Made 50,000 a year, this lower half of a sump-pump check valve carries the seat and hinge at 83 kPa. From the joint plane and pipe axis, with z along the flow and x away from the hinge, a 6 mm pin lies along y at x -31.2, z 9.3, through flapper arms reaching y ±17.4; the shut flapper's 48 mm rubber seal slopes up 15° from it, face centred at (-0.2, 17.0), under 125 N, and a 0.9 mm spring leg at y 10.5 presses towards +x, 60° steep, its foot at (-32.7, -1.4). Above sits a clear PVC drum, 82.5 mm outside and 75.5 inside, centred at x -7.5, with a 3 mm tongue (1.75 mm thick, 5° flanks) on its inner edge and a 1.9 mm radius notch hinge-side; below, a 48 mm rubber sleeve ends at z -11, clamped 4.5 to 18.9 mm in.

The drum is PVC, so I mould this half in clear PVC too and cement them. The groove is 0.03 mm tight on each flank, to press the softened faces together, and 0.3 mm deeper than the tongue for surplus cement. A lap stands 5 mm up inside the drum, below the pin's underside at 6.3 mm, so the pin can enter from the side. A 1.8 mm radius key fits the notch.

The seat is a tube cut at 15°. Its end is oval, so I add a bead that is round in the sloping plane, 43.5 mm across and 0.6 mm high, for the round seal.

Two posts, 5 mm thick, stand 0.3 mm outside the flapper's arms, with 6.3 mm holes made by side pins in the mould. A grooved ramp at 60° backs the spring's leg and keeps it from slipping sideways.

The spigot is 25 mm long, so the whole clamp lies over it. It tapers from 48.5 to 48.1 mm, and a 52 mm shoulder stops the sleeve.

The model, in CadQuery:

```python
"""Inlet body."""

import cadquery as cq
from math import cos, radians, sin, tan

DRAFT, FINE_DRAFT, ROOT_R = 1, 0.6, 0.9
BODY_D, BULGE = 82.5, 7.5
WALL = 3.5
SPIGOT_D, SPIGOT_L, SPIGOT_DRAFT = 48.5, 25, 0.5  # 48.3 under the clamp, as 1-1/2 inch Schedule 40 pipe
INLET_BORE = 39
LEAD_L, LEAD_ANGLE = 1.6, 30  # leads the coupling on
TONGUE_H, TONGUE_T, WEDGE = 3, 1.75, 5  # the tongue's section
TIGHT = 0.03  # on each flank of the groove, so that the softened faces are pressed together
TRAP = 0.3  # room under the tongue for surplus cement
LAP_H, LAP_T, LAP_DRAFT, LAP_LEAD = 5, 2.25, 2.5, 0.5  # it ends under the pin's way in
KEY_R, KEY_L, KEY_PLAY = 1.8, 1.5, 0.1  # keeps the two spigots in line; it lies outside the tongue
INLET_H, DISH_H = 11, 9
SHOULDER_D = 52  # the coupling's stop
TUBE_D, SEAT_Z, SLOPE = 46, 16.4, 15
BEAD_D, BEAD_R, BEAD_H = 43.5, 0.9, 0.6  # the seat's crest, round in its own plane and concentric with the seal
POST_Y, POST_T, POST_W = 17.7, 5, 10
PERCH_W, PERCH_H, PERCH_LAND = 4.6, 2, 1  # ramp under the spring's short leg
GROOVE_FLOOR, GROOVE_MOUTH, GROOVE_DEPTH = 1.2, 2, 1.4  # keeps that leg on the ramp
PIP_X, PIP_D, PIP_H = -32, 4.5, 1.8  # stud under the dish
REACH, DROP = 32, 2  # the pin lies so far from the middle of the disc, and so far under it
SEAL_H = 2.65  # 50 Shore A, as the rated back pressure squeezes it on the seat
PIN_L = 53.5
PIN_HOLE = 6.3
SEAT = cq.Location((0, 0, SEAT_Z), (0, 1, 0), -SLOPE)
FLAPPER = SEAT * cq.Location((0, 0, BEAD_H + SEAL_H))
PIN = cq.Vector((FLAPPER * cq.Location((-REACH, 0, -DROP))).toTuple()[0])
WIRE = 0.9
COIL_R = 4.05
COIL_Y = 10.5
SHORT_LEG = 10
SHORT_ANGLE = 60
LEG_WAY = cq.Vector(cos(radians(SHORT_ANGLE)), 0, sin(radians(SHORT_ANGLE)))
LEG_OUT = cq.Vector(LEG_WAY.z, 0, -LEG_WAY.x)
COIL_START = LEG_OUT * COIL_R + cq.Vector(0, COIL_Y, 0)
FOOT = COIL_START - LEG_WAY * SHORT_LEG


def lean(height, draft=DRAFT):
    return height * tan(radians(draft))


def drafted(d, height, draft):
    """Both radii and the height of a round feature that narrows upward from the diameter d, or widens if draft is negative."""
    return d / 2, d / 2 - lean(height, draft), height


def spigot():
    """The outside of a spigot, from its shoulder at z = 0."""
    root, tip, length = drafted(SPIGOT_D, SPIGOT_L - LEAD_L, SPIGOT_DRAFT)
    return (
        cq.Workplane("XZ")
        .polyline([(0, 0), (root, 0), (tip, length), (tip - lean(LEAD_L, LEAD_ANGLE), SPIGOT_L), (0, SPIGOT_L)])
        .close()
        .revolve(360, (0, 0, 0), (0, 1, 0))
    )


def tongue(depth, tight=0.0):
    """The joint's tapered ring, from z = 0 down to depth, with both flanks set in by tight."""
    root, tip = TONGUE_T / 2 - tight, TONGUE_T / 2 - tight - lean(depth, WEDGE)
    middle = BODY_D / 2 - WALL + TONGUE_T / 2
    return (
        cq.Workplane("XZ", origin=(-BULGE, 0, 0))
        .polyline([(middle - root, 0), (middle - tip, -depth), (middle + tip, -depth), (middle + root, 0)])
        .close()
        .revolve(360, (0, 0, 0), (0, 1, 0))
    )


def key(play=0.0):
    """The half-round key on the dish's rim, grown by play."""
    r = KEY_R + play
    return (
        cq.Workplane("YZ", origin=((KEY_L + KEY_PLAY - BODY_D) / 2 - BULGE, 0, 0))
        .moveTo(-r, 0)
        .threePointArc((0, r), (r, 0))
        .close()
        .extrude(KEY_L / 2 + play, both=True)
    )


def post():
    """A hinge post, from the pin's axis down into the dish's floor."""
    depth = PIN.z + DISH_H - WALL / 2
    foot = POST_W / 2 + lean(depth)
    sides = (
        cq.Workplane("XY", origin=(0, 0, -depth))
        .rect(2 * POST_W, POST_T + 2 * lean(depth, FINE_DRAFT))
        .extrude(depth + POST_W, taper=FINE_DRAFT)
    )
    return (
        cq.Workplane("XZ")
        .moveTo(-foot, -depth)
        .lineTo(foot, -depth)
        .lineTo(POST_W / 2, 0)
        .threePointArc((0, POST_W / 2), (-POST_W / 2, 0))
        .close()
        .extrude(POST_T, both=True)
        .intersect(sides)
    )


outer, lap = BODY_D / 2, BODY_D / 2 - WALL
flat, floor, inner, crown = outer - DISH_H, WALL - DISH_H, lap - LAP_T, lap - lean(LAP_H - 2 * LAP_LEAD, LAP_DRAFT)
knee = floor + inner - flat

# seat tube, cut off on the slope, and its bead
above_seat = cq.Workplane(cq.Plane(SEAT)).rect(2 * TUBE_D, 2 * TUBE_D).extrude(TUBE_D)
bead = cq.Solid.makeTorus(BEAD_D / 2, BEAD_R).moved(SEAT * cq.Location((0, 0, BEAD_H - BEAD_R)))
body = (
    cq.Workplane(obj=cq.Solid.makeCone(*drafted(TUBE_D, 2 * SEAT_Z, FINE_DRAFT), pnt=cq.Vector(0, 0, floor)))
    .cut(above_seat)
    .union(bead)
)

# dish with its lap, groove, key and stud
dish = (
    cq.Workplane("XZ", origin=(-BULGE, 0, 0))
    .moveTo(flat, floor)
    .lineTo(0, floor)
    .lineTo(0, -DISH_H)
    .lineTo(flat, -DISH_H)
    .radiusArc((outer, 0), -DISH_H)
    .lineTo(lap, 0)
    .lineTo(crown, LAP_H - 2 * LAP_LEAD)
    .lineTo(crown - LAP_LEAD, LAP_H)
    .lineTo(inner + lean(LAP_H - knee), LAP_H)
    .lineTo(inner, knee)
    .radiusArc((flat, floor), inner - flat)
    .close()
    .revolve(360, (0, 0, 0), (0, 1, 0))
)
stud = cq.Solid.makeCone(PIP_D / 2 - 0.3, PIP_D / 2, PIP_H, pnt=cq.Vector(PIP_X, 0, -DISH_H - PIP_H))
body = body.union(dish).cut(tongue(TONGUE_H + TRAP, TIGHT)).union(key()).union(stud)

# shoulder, spigot and bore
shoulder = cq.Solid.makeCone(SHOULDER_D / 2, SHOULDER_D / 2 + 0.5, INLET_H - DISH_H + 1, pnt=cq.Vector(0, 0, -INLET_H))
bore = cq.Solid.makeCone(
    *drafted(INLET_BORE, SPIGOT_L + INLET_H + 2 * SEAT_Z, -SPIGOT_DRAFT), pnt=cq.Vector(0, 0, -INLET_H - SPIGOT_L)
)
roots = [(floor, TUBE_D / 2), (-INLET_H, SPIGOT_D / 2)]
body = (
    body.union(shoulder)
    .union(spigot().rotate((0, 0, 0), (1, 0, 0), 180).translate((0, 0, -INLET_H)))
    .cut(bore)
    .edges("%CIRCLE")
    .filter(lambda e: any(abs(e.Center().z - z) < 0.01 and abs(e.radius() - r) < 0.01 for z, r in roots))
    .fillet(ROOT_R)
)

# hinge posts
for y in (-POST_Y - POST_T / 2, POST_Y + POST_T / 2):
    body = body.union(post().translate(PIN + cq.Vector(0, y, 0)))
body = body.cut(cq.Workplane("XZ", origin=PIN.toTuple()).circle(PIN_HOLE / 2).extrude(PIN_L / 2, both=True))

# grooved perch for the spring's short leg
mouth = PIN + FOOT + LEG_OUT * (WIRE / 2 - GROOVE_DEPTH)
toe, top = (mouth.x + lean(z - mouth.z, 90 - SHORT_ANGLE) for z in (floor, PERCH_H))
back = top + GROOVE_DEPTH / LEG_WAY.z + PERCH_LAND
perch_sides = (
    cq.Workplane("XY", origin=(top, COIL_Y, floor))
    .rect(2 * POST_W, PERCH_W)
    .extrude(DISH_H, taper=DRAFT)
)
groove = (
    cq.Workplane(cq.Plane(mouth, LEG_OUT, LEG_WAY))
    .polyline([
        (0, GROOVE_MOUTH / 2),
        (0, -GROOVE_MOUTH / 2),
        (GROOVE_DEPTH, -GROOVE_FLOOR / 2),
        (GROOVE_DEPTH, GROOVE_FLOOR / 2),
    ])
    .close()
    .extrude(SHORT_LEG, both=True)
)
perch = (
    cq.Workplane("XZ", origin=(0, COIL_Y, 0))
    .polyline([(toe, floor), (back + lean(PERCH_H - floor), floor), (back, PERCH_H), (top, PERCH_H)])
    .close()
    .extrude(PERCH_W, both=True)
    .intersect(perch_sides)
    .cut(groove)
)

result = body.union(perch)
```
